Inside a robot's wrist, this wheel is the driven half of the middle gear stage and passes 260 N m, at peak 515 N m, to the shaft it sits on, turning at about 100 rpm in oil. From the shaft's shoulder as datum, its 38 mm seat runs 24 mm to the end, a bearing follows at 26 mm, and the driving pinion (module 2, 15 teeth, profile shift +0.3) spans 0 to 25 mm at a centre distance of 86 mm. The large wheel of the last stage turns beside it, with its face 1 mm behind the datum and overlapping it in side view; 400 wrists are built each year.

An 86 mm centre distance with 15 teeth leaves 71 here, shifted by -0.3 to match the pinion. The teeth are 22 mm wide and start 2 mm above the shoulder, on a short 54 mm hub. That step keeps 3 mm between this wheel and the large one beside it.

For the torque I rely on a shrink fit, with the shaft 0.05 mm over the bore. It gives about 120 MPa of pressure. Over 23 mm of length, with friction of 0.12, and less the keyway's 10 mm of the 119 mm round the bore, it holds some 690 N m, above the peak. A 10 x 8 key backs it up.

The wheel is 16MnCr5, turned, hobbed and case-hardened, then ground in the bore and on the teeth.

CAD program (build123d, mm):

```python
"""Bend second wheel. The shaft's shoulder lies at z = 167, and z runs from there toward the bearing."""

import math
from collections import namedtuple
from build123d import *

X, Y, Z = Vector(1, 0, 0), Vector(0, 1, 0), Vector(0, 0, 1)
ORIGIN = Vector(0, 0, 0)
ELBOW_RISE = 200
STOCK = 4  # on the machined faces of castings
TIGHT = 0.03  # on the shaft in a press fit
SMALL_SHRINK = 0.05
SMALL_JOURNAL, LARGE_JOURNAL = 0.02, 0.04  # over the bore of a bearing
CLEAR = {3: 3.4, 4: 4.5, 5: 5.5, 6: 6.6, 8: 9, 10: 11, 12: 13.5, 16: 17.5, 24: 28}
DRILL_POINT = 0.3  # of the diameter, at 118 degrees
Motor = namedtuple("Motor", "side length flange pilot pcd screw stator gap shaft nose socket")
ROLL_MOTOR = Motor(150, 280, 15, 110, 165, 10, 130, 88, 35, 30, 20)
WRIST_MOTOR = Motor(112, 205, 12, 80, 124, 8, 96, 64, 30, 24, 18)
SOCKET_DEPTH = 30
CROSS_PIN_D = 5
CROSS_PIN_IN = 7
Bore = namedtuple("Bore", "at out d depth pitch through reamed", defaults=(0, False, False))
Seat = namedtuple("Seat", "at out d depth core lead above", defaults=(0, 0, 0, STOCK + 1))  # core: the diameter that is open already
Land = namedtuple("Land", "outline out core above", defaults=(None, STOCK + 1))
Groove = namedtuple("Groove", "at out bore d depth")  # a ring between two diameters
Gear = namedtuple("Gear", "module teeth shift z0 z1")


def plane(at, out, turn=0):
    return Plane(at, x_dir=(Y if abs(out.X) > 0.9 else X - out * out.X).rotate(Axis(ORIGIN, out), turn), z_dir=out)


def stand(at, out, turn=0):
    """The place of a piece whose own z points along out."""
    return plane(at, out, turn).location


def polar(radius, angle):
    return radius * math.cos(math.radians(angle)), radius * math.sin(math.radians(angle))


def spots(at, points):
    return [at.from_local_coords(tuple(p)[:2]) for p in points]


def ring(at, out, pcd, count, first=0):
    return spots(plane(at, out), [polar(pcd / 2, first + 360 * k / count) for k in range(count)])


def shifted(points, by):
    return [Vector(p) + by for p in points]


def clear(at, out, d, depth):
    return Bore(at, out, CLEAR[d], depth, through=True)


def drill_d(bore):
    under = bore.pitch or 0.2 * bore.reamed
    return bore.d if not under else round(bore.d - under + 0.01, 1) if bore.d < 14 else math.floor(2 * (bore.d - under)) / 2


def broken(profile):
    """A turned profile of (r, z) with the chamfers that its corners ask for as a third number."""
    points = []
    for before, corner, after in zip(profile[-1:] + profile, profile, profile[1:] + profile[:1]):
        here = Vector(corner[:2])
        cut = [here + (Vector(p[:2]) - here).normalized() * corner[2] for p in (before, after)] if len(corner) > 2 else [here]
        points += [(p.X, p.Y) for p in cut]
    return points


def half_section(profile, at=Plane.XY):
    return Face(Wire.make_polygon([at.from_local_coords((r, 0, z)) for r, z in broken(profile)]))


def turn(profile, at=Plane.XY, mode=Mode.ADD):
    revolve(half_section(profile, at), Axis(at.origin, at.z_dir), mode=mode)


def sleeve(bore, d, z0, z1):
    return [(bore / 2, z0), (d / 2, z0), (d / 2, z1), (bore / 2, z1)]


def block(x0, x1, y0, y1, z0, z1, mode=Mode.ADD):
    add(Solid.make_box(x1 - x0, y1 - y0, z1 - z0, Plane((x0, y0, z0))), mode=mode)


def belt(circles, grow=0, at=Plane.XY):
    """The face inside a belt round circles (u, v, r), listed anticlockwise."""
    leave = [math.degrees(math.atan2(b[1] - a[1], b[0] - a[0]) - math.acos((a[2] - b[2]) / math.dist(a[:2], b[:2]))) for a, b in zip(circles, circles[1:] + circles[:1])]
    on = lambda circle, angle: Vector(circle[:2]) + Vector(polar(circle[2] + grow, angle))
    edges = []
    for k, (circle, following) in enumerate(zip(circles, circles[1:] + circles[:1])):
        middle = leave[k - 1] + (leave[k] - leave[k - 1]) % 360 / 2
        edges += [Edge.make_three_point_arc(on(circle, leave[k - 1]), on(circle, middle), on(circle, leave[k])), Edge.make_line(on(circle, leave[k]), on(following, leave[k]))]
    return at * Face(Wire(edges))


def machine(features):
    """Cuts lands, seats, grooves and holes out of the part that is being built."""
    tools = []
    for f in features:
        if isinstance(f, Land):
            tools.append(Solid.extrude(f.outline, f.out * f.above))
            continue
        r = f.d / 2
        if isinstance(f, Seat):
            mouth = [(r, -f.lead), (r + f.lead, 0), (r + f.lead, f.above)] if f.lead else [(r, f.above)]
            profile = [(0, -f.depth), (r, -f.depth), *mouth, (0, f.above)]
        elif isinstance(f, Groove):
            profile = sleeve(f.bore, f.d, -f.depth, 1)
        elif (f.pitch or f.reamed) and not f.through:
            core, floor = drill_d(f) / 2, -f.depth - 3 * f.pitch
            profile = [(0, floor - 2 * core * DRILL_POINT), *[(core, floor)] * bool(f.pitch), (core, -f.depth), (r, -f.depth), (r, 1), (0, 1)]
        else:
            profile = sleeve(0, f.d, -f.depth - f.through, 1)
        tool = Solid.revolve(half_section(profile), 360, Axis.Z)
        tools += [stand(p, f.out) * tool for p in f.at]
    if tools:
        add(tools, mode=Mode.SUBTRACT)


PRESSURE_ANGLE = 20
BACKLASH = {1.5: 0.06, 2: 0.05, 3: 0.03}


def tip_r(gear):
    return gear.module * (gear.teeth / 2 + 1 + gear.shift)


def centres(a, b):
    return a.module * (a.teeth + b.teeth) / 2


def cut_teeth(gear):
    """Involute gaps in the blank that is being built; a tooth lies on +x."""
    alpha, pitch_r, tip = math.radians(PRESSURE_ANGLE), gear.module * gear.teeth / 2, tip_r(gear)
    base, root = pitch_r * math.cos(alpha), tip - 2.25 * gear.module
    involute = lambda a: math.tan(a) - a
    tooth = (gear.module * (math.pi / 2 + 2 * gear.shift * math.tan(alpha)) - BACKLASH[gear.module]) / (2 * pitch_r) + involute(alpha)
    gap = lambda r: 180 / gear.teeth - math.degrees(tooth - involute(math.acos(min(base / r, 1))))
    low = max(base, root)
    radii = [low + (tip + 0.2 - low) * (k / 4) ** 1.5 for k in range(5)]
    left, right = ([polar(r, way * gap(r)) for r in radii] for way in (1, -1))
    floor = [left[0], *([polar(root, gap(root)), polar(root, -gap(root))] if root < base else []), right[0]]
    rim = [left[-1], (tip + 1, 0), right[-1]]
    lines = [Edge.make_line(a, b) for run in (floor, rim) for a, b in zip(run, run[1:])]
    arcs = [Edge.make_three_point_arc(*points) for flank in (left, right) for points in ([flank[::2]] if gear.teeth > 40 else [flank[:3], flank[2:]])]
    face = Face(Wire(arcs + lines))
    extrude([Pos(0, 0, gear.z0) * Rot(0, 0, (k + 0.5) * 360 / gear.teeth) * face for k in range(gear.teeth)], gear.z1 - gear.z0, dir=Z, mode=Mode.SUBTRACT)


ROLL_WHEEL, ROLL_PINION = Gear(3, 100, -0.4, -180, -140), Gear(3, 13, 0.4, -182, -138)
ROLL_IDLER, ROLL_INPUT = Gear(1.5, 120, -0.3, -206, -184), Gear(1.5, 16, 0.3, -208, -182)
IDLER_ANGLE, INPUT_ANGLE = 20, -25
TUBE_AT = Vector(0, 0, ELBOW_RISE)
IDLER_AT = TUBE_AT + Vector(0, *polar(centres(ROLL_WHEEL, ROLL_PINION), IDLER_ANGLE))
INPUT_AT = IDLER_AT + Vector(0, *polar(centres(ROLL_IDLER, ROLL_INPUT), INPUT_ANGLE))
ROLL_MOTOR_AT = INPUT_AT + X * -104
Bearing = namedtuple("Bearing", "bore d width")
FRONT_BEARING, REAR_BEARING, IDLER_BEARING = Bearing(150, 210, 38), Bearing(130, 180, 32), Bearing(25, 52, 16.25)  # 32930, 32926, 30205
REAR_BEARING_X = -93
IDLER_X = (-208, -136)
TUBE_SHIM = 3
INPUT_BEARING = Bearing(15, 35, 11)
INPUT_SEAT = INPUT_AT + X * (ROLL_INPUT.z0 - 2)
BEND_WHEEL, BEND_PINION = Gear(3, 73, -0.4, 126, 166), Gear(3, 15, 0.4, 125, 167)
SECOND_WHEEL, SECOND_PINION = Gear(2, 71, -0.3, 169, 191), Gear(2, 15, 0.3, 167, 192)
FIRST_WHEEL, BEND_INPUT = Gear(1.5, 74, -0.3, 122, 140), Gear(1.5, 15, 0.3, 120, 142)
SECOND_X = -centres(BEND_WHEEL, BEND_PINION)
FIRST_X = SECOND_X - centres(SECOND_WHEEL, SECOND_PINION)
BEND_MOTOR_AT = Vector(FIRST_X - centres(FIRST_WHEEL, BEND_INPUT), 87, 0)
FORK_WALL_Y = 113
BEND_BEARING, SHAFT_BEARING, SHAFT_Y = Bearing(100, 140, 20), Bearing(20, 47, 15.25), (FORK_WALL_Y, 193)  # 71920, 30204
BEND_BOSS_Y = 123
TILT_SIDE = 86
TILT_RECESS = 4
BEND_PCD = 78
WHEEL_HOLES, WHEEL_DOWEL, WHEEL_DOWEL_IN = ring(ORIGIN, Z, BEND_PCD, 12), 12, 15  # of the large wheel of the last stage: ten screws and two hardened dowels carry its torque
WHEEL_DOWEL_BORE = WHEEL_DOWEL + 0.03  # in the large wheel, ground so that it just slides over the m6 dowels
WHEEL_SCREWS, WHEEL_DOWELS = WHEEL_HOLES[1:6] + WHEEL_HOLES[7:], WHEEL_HOLES[::6]
HUB_END = TILT_SIDE - TILT_RECESS
Key = namedtuple("Key", "shaft w h depth length z")  # DIN 6885 A, on +x
Geared = namedtuple("Geared", "gear profile key cuts", defaults=(None, ()))
ROLL_KEY, IDLER_KEY, SECOND_KEY, FIRST_KEY = Key(120, 16, 10, 6, 45, -153), Key(30, 8, 7, 4, 20, -196), Key(38, 10, 8, 5, 22, 179), Key(25, 8, 7, 4, 18, 131)
IDLER_JOURNAL, SHAFT_JOURNAL, INPUT_JOURNAL = (bearing.bore + SMALL_JOURNAL for bearing in (IDLER_BEARING, SHAFT_BEARING, INPUT_BEARING))
FRONT_JOURNAL, REAR_JOURNAL, BEND_JOURNAL = (bearing.bore + LARGE_JOURNAL for bearing in (FRONT_BEARING, REAR_BEARING, BEND_BEARING))
ROLL_SHOULDER = REAR_BEARING_X - REAR_BEARING.width - TUBE_SHIM


def wheel_profile(gear, bore, hub, z0, z1):
    low = [(hub / 2, z0), (hub / 2, gear.z0)] * (z0 < gear.z0)
    high = [(hub / 2, gear.z1), (hub / 2, z1)] * (z1 > gear.z1)
    return [(bore / 2, z0, 0.5), *low, (tip_r(gear), gear.z0), (tip_r(gear), gear.z1), *high, (bore / 2, z1, 0.5)]


def shaft_profile(start, steps):
    """A solid shaft of (diameter, z of its end) in turn."""
    profile, z = [(0, start)], start
    for (before, _), (d, end), (after, _) in zip([(0, 0)] + steps, steps, steps[1:] + [(0, 0)]):
        profile += [(d / 2, z, 0.5) if before < d else (d / 2, z), (d / 2, end, 0.5) if after < d else (d / 2, end)]
        z = end
    return profile + [(0, z)]


def motor_pinion(motor, gear, face, way, tip=None, *journal):
    """A pinion whose shank is pressed and pinned into the motor's shaft; z runs from the motor's face into the motor. A journal's steps run from tip to the teeth."""
    z0, z1 = sorted(way * (z - face) for z in (gear.z0, gear.z1))
    pin = Bore([(motor.socket / 2, 0, CROSS_PIN_IN - motor.nose)], X, CROSS_PIN_D, motor.socket, through=True)
    return Geared(gear._replace(z0=z0, z1=z1), shaft_profile(tip or z0, [*journal, (2 * tip_r(gear), z1), (motor.socket + TIGHT, SOCKET_DEPTH - motor.nose)]), cuts=[pin])


BEND_WEB = 144
INPUT_SHOULDER = INPUT_SEAT.X - ROLL_MOTOR_AT.X
GEARS = {
    "roll_wheel": Geared(ROLL_WHEEL, wheel_profile(ROLL_WHEEL, ROLL_KEY.shaft, 150, ROLL_WHEEL.z0, ROLL_SHOULDER), ROLL_KEY),
    "roll_pinion_shaft": Geared(ROLL_PINION, shaft_profile(IDLER_X[0] - IDLER_BEARING.width, [(IDLER_JOURNAL, IDLER_X[0] + 0.5), (IDLER_KEY.shaft + TIGHT, ROLL_PINION.z0), (2 * tip_r(ROLL_PINION), ROLL_PINION.z1),
                                                                                             (32, IDLER_X[1]), (IDLER_JOURNAL, IDLER_X[1] + IDLER_BEARING.width)]), IDLER_KEY),
    "roll_first_wheel": Geared(ROLL_IDLER, wheel_profile(ROLL_IDLER, IDLER_KEY.shaft, 42, IDLER_X[0], ROLL_PINION.z0), IDLER_KEY),
    "roll_motor_pinion": motor_pinion(ROLL_MOTOR, ROLL_INPUT, ROLL_MOTOR_AT.X, 1, INPUT_SHOULDER - INPUT_BEARING.width, (INPUT_JOURNAL, INPUT_SHOULDER), (18.5, ROLL_INPUT.z0 - ROLL_MOTOR_AT.X)),
    "bend_wheel": Geared(BEND_WHEEL, [(0, HUB_END), (BEND_JOURNAL / 2, HUB_END, 1), (BEND_JOURNAL / 2, BEND_BOSS_Y), (57, BEND_BOSS_Y), (57, BEND_WHEEL.z0), (tip_r(BEND_WHEEL), BEND_WHEEL.z0),
                                      (tip_r(BEND_WHEEL), BEND_WHEEL.z1), (92, BEND_WHEEL.z1, 1), (92, BEND_WEB, 3), (0, BEND_WEB)],
                         cuts=[clear(shifted(WHEEL_SCREWS, Z * BEND_WEB), Z, 10, BEND_WEB - HUB_END), Bore(shifted(WHEEL_DOWELS, Z * HUB_END), -Z, WHEEL_DOWEL_BORE, WHEEL_DOWEL_IN, reamed=True)]),
    "bend_second_shaft": Geared(BEND_PINION, shaft_profile(SHAFT_Y[0] - SHAFT_BEARING.width, [(SHAFT_JOURNAL, SHAFT_Y[0]), (30, BEND_PINION.z0), (2 * tip_r(BEND_PINION), BEND_PINION.z1),
                                                                                             (SECOND_KEY.shaft + SMALL_SHRINK, SECOND_WHEEL.z1), (27, SHAFT_Y[1]), (SHAFT_JOURNAL, SHAFT_Y[1] + SHAFT_BEARING.width)]), SECOND_KEY),
    "bend_second_wheel": Geared(SECOND_WHEEL, wheel_profile(SECOND_WHEEL, SECOND_KEY.shaft, 54, BEND_PINION.z1, SECOND_WHEEL.z1), SECOND_KEY),
    "bend_first_shaft": Geared(SECOND_PINION, shaft_profile(SHAFT_Y[0] - SHAFT_BEARING.width, [(SHAFT_JOURNAL, SHAFT_Y[0] + 0.5), (FIRST_KEY.shaft + TIGHT, SECOND_PINION.z0), (2 * tip_r(SECOND_PINION), SECOND_PINION.z1),
                                                                                              (25.5, SHAFT_Y[1]), (SHAFT_JOURNAL, SHAFT_Y[1] + SHAFT_BEARING.width)]), FIRST_KEY),
    "bend_first_wheel": Geared(FIRST_WHEEL, wheel_profile(FIRST_WHEEL, FIRST_KEY.shaft, 38, SHAFT_Y[0], SECOND_PINION.z0), FIRST_KEY),
    "bend_motor_pinion": motor_pinion(WRIST_MOTOR, BEND_INPUT, BEND_MOTOR_AT.Y, -1),
}


def key_seat(key):
    at, reach = Plane((key.shaft / 2 - key.depth, 0, key.z), x_dir=Z, z_dir=X), (key.length - key.w) / 2
    return Land(belt([(reach, 0, key.w / 2), (-reach, 0, key.w / 2)], at=at), X, above=key.depth + 1)


def keyway_top(key):
    return key.shaft / 2 - key.depth + key.h + 0.3


name = "bend_second_wheel"

gear, profile, key, cuts = GEARS[name]
with BuildPart() as piece:
    turn(profile)
    if key and profile[0][0]:
        block(0, keyway_top(key), -key.w / 2, key.w / 2, key.z - 50, key.z + 50, Mode.SUBTRACT)
    elif key:
        machine([key_seat(key)])
    machine(cuts)
    cut_teeth(gear)

result = piece.part
```
